On the front of a robot's elbow casing is a spare window, where a dealer may later add sockets. Until then it has to be blanked.

All sizes are from the window's centre, seen from the front:
- The window is 84 by 60 mm, with the long side level.
- Four M6 threads stand at (±52, ±45).
- The flat face ends 62 mm to the left, 57.5 mm above and 54.5 mm below.
- A signal socket with a 30 mm collar stands at (80, 18) and must stay free.

Spray dust falls on it; no force does. A dealer should be able to drill the blank for a new socket, or swap it. Make 400 a year.

A blank that may be drilled or replaced should be plain and cheap: flat 2 mm DC01 steel, laser-cut, tumbled and painted. It needs no bends, since nothing pushes on it.

The room on the face sets the outline. At 122 by 108 mm the plate ends 1 mm inside the left edge and about 0.5 mm inside the lower one. On the right it ends at 61 mm, and the socket's collar begins at 65, so 4 mm remain.

It overlaps the window by 19 mm at the ends and 24 mm above and below, which puts all four 6.6 mm holes over solid metal. The corners are rounded to 4 mm.

CAD program (FreeCAD, mm):

```python
"""Outlet plate."""

import FreeCAD as App
import Part
from FreeCAD import Vector

CLEARANCE = {3: 3.4, 4: 4.5, 5: 5.5, 6: 6.6, 8: 9, 10: 11, 12: 13.5}


def grid(xs, ys):
    return tuple((x, y) for x in xs for y in ys)


SHEET = 2
OUTLET_PLATE_SIZE = (122, 108)  # blanks a window for further sockets
OUTLET_SCREWS = grid((-52, 52), (-45, 45))


def centred(size, radius, thick):
    length, width = size
    box = Part.makeBox(length, width, thick, Vector(-length / 2, -width / 2, 0))
    upright = [e for e in box.Edges if e.BoundBox.ZLength > thick / 2]
    return box.makeFillet(radius, upright)


piece = centred(OUTLET_PLATE_SIZE, 4, SHEET)
cuts = [Part.makeCylinder(CLEARANCE[6] / 2, SHEET + 1, Vector(x, y, -0.5)) for x, y in OUTLET_SCREWS]

result = piece.cut(cuts)
Part.show(result)
```
